This piece joins a robot arm's pedestal and its cable riser to the plate beneath. The arm comes off for service and must go back in place. Origin on the pedestal's axis, y to the rear.

The plate has M8 threads at x ±80, y -40, 50 and 140, and two 6 mm pins at x ±80, y 95, whose spacing may stray by 0.06. It ends at y -85 and 255; keep within x ±97. The pedestal's foot is 158 round, with six M5 threads in its underside on a 138 circle, the first at 30 degrees. A drive 100 in diameter must drop out through the middle. The riser's 76 mm foot stands at y 170, with four M5 screws from above on a 65 circle, at 45 degrees; its cable bundle is 27 across. The arm twists with 38 N m and tips with 67. Yearly: 120.

Several registers must agree in one piece, so it is milled from 16 mm 6061-T6, 180 x 295. That length just takes in the pedestal's seat in front and the riser's foot behind.

The pedestal drops into a 158 mm seat 2 deep. Its six screws come from below with sunk heads, so the underside stays flat. A 120 mm hole passes the drive and a 35 mm hole the cables. Four M5 threads hold the riser's foot.

Two round pin holes would bind when the spacing strays by 0.06. Only the left is round; the right is a slot 6.04 x 8 that points at it, with 1 mm of room each way. The left pin locates the arm and the right one sets its angle. Both are cut in one set-up. An m6 pin measures 6.004 to 6.012, so in a 6.00 hole the arm would jam on it by up to 0.012. The round hole is therefore reamed to 6.02 to 6.03, and the arm slides on and off with 0.01 to 0.03 of play.

The six M8 bolts pass 9 mm holes. Tipping loads each row by 67 / 0.16 = 0.4 kN, which is little for three M8.

The part in CadQuery (millimetres):

```python
"""Base flange."""

import math
import cadquery as cq

CLEAR = {3: 3.4, 4: 4.5, 5: 5.5, 6: 6.6, 8: 9}  # ISO 273, medium
HEAD_ROOM = {3: 6.5, 4: 8, 5: 9.5, 6: 11, 8: 15}  # counterbores for ISO 4762
LEAD_IN = 0.5
PLAY = 0.04  # added to the slot's width
SIDES = (-1, 1)


def polar(radius, angle):
    return radius * math.cos(math.radians(angle)), radius * math.sin(math.radians(angle))


def circle_of(count, pcd, start=0):
    return [polar(pcd / 2, start + k * 360 / count) for k in range(count)]


FLANGE_W, FLANGE_FRONT, FLANGE_REAR, FLANGE_T = 180, 82, 213, 16
FLANGE_BOLTS = [(s * 80, y) for s in SIDES for y in (-40, 50, 140)]
FLANGE_DOWEL_D, FLANGE_DOWELS = 6, [(s * 80, 95) for s in SIDES]  # ISO 2338 m6
FLANGE_DOWEL_HOLE = 6.025  # reamed 6.02 to 6.03, to slide on an m6 pin
FLANGE_SLOT_W, FLANGE_SLOT_L = FLANGE_DOWEL_D + PLAY, 8  # the first dowel locates the flange; the second clocks it, in a slot that points at the first
RISER_WAY_D = 35
PEDESTAL_D = 150
PEDESTAL_WALL = 12
PEDESTAL_SEAT = 2
PEDESTAL_BLEND = 4
PEDESTAL_SCREWS = circle_of(6, 138, 30)
RISER_Y = 170
RISER_FOOT_SCREWS = circle_of(4, 65, 45)

base = (
    cq.Workplane("XY")
    .center(0, (FLANGE_REAR - FLANGE_FRONT) / 2)
    .box(FLANGE_W, FLANGE_FRONT + FLANGE_REAR, FLANGE_T, centered=(True, True, False))
    .edges("|Z")
    .fillet(6)
)

# A seat with its lead-in.
base = (
    base.faces(">Z")
    .workplane(origin=(0, 0, 0))
    .cboreHole(PEDESTAL_D - 2 * PEDESTAL_WALL - 6, PEDESTAL_D + 2 * PEDESTAL_BLEND, PEDESTAL_SEAT)
    .faces(">Z")
    .edges(cq.selectors.RadiusNthSelector(-1))
    .chamfer(LEAD_IN)
)

base = (
    base.faces("<Z")
    .workplane(origin=(0, 0, 0))
    .pushPoints(PEDESTAL_SCREWS)
    .cboreHole(CLEAR[5], HEAD_ROOM[5], 6)
)

base = (
    base.faces(">Z")
    .workplane(origin=(0, 0, 0))
    .pushPoints(FLANGE_BOLTS)
    .hole(CLEAR[8])
    .pushPoints(FLANGE_DOWELS[:1])
    .hole(FLANGE_DOWEL_HOLE)
    .pushPoints(FLANGE_DOWELS[1:])
    .slot2D(FLANGE_SLOT_L, FLANGE_SLOT_W)
    .cutThruAll()
)

base = (
    base.faces(">Z")
    .workplane(origin=(0, RISER_Y, 0))
    .hole(RISER_WAY_D)
    .pushPoints(RISER_FOOT_SCREWS)
    .hole(5)
)

result = base
```
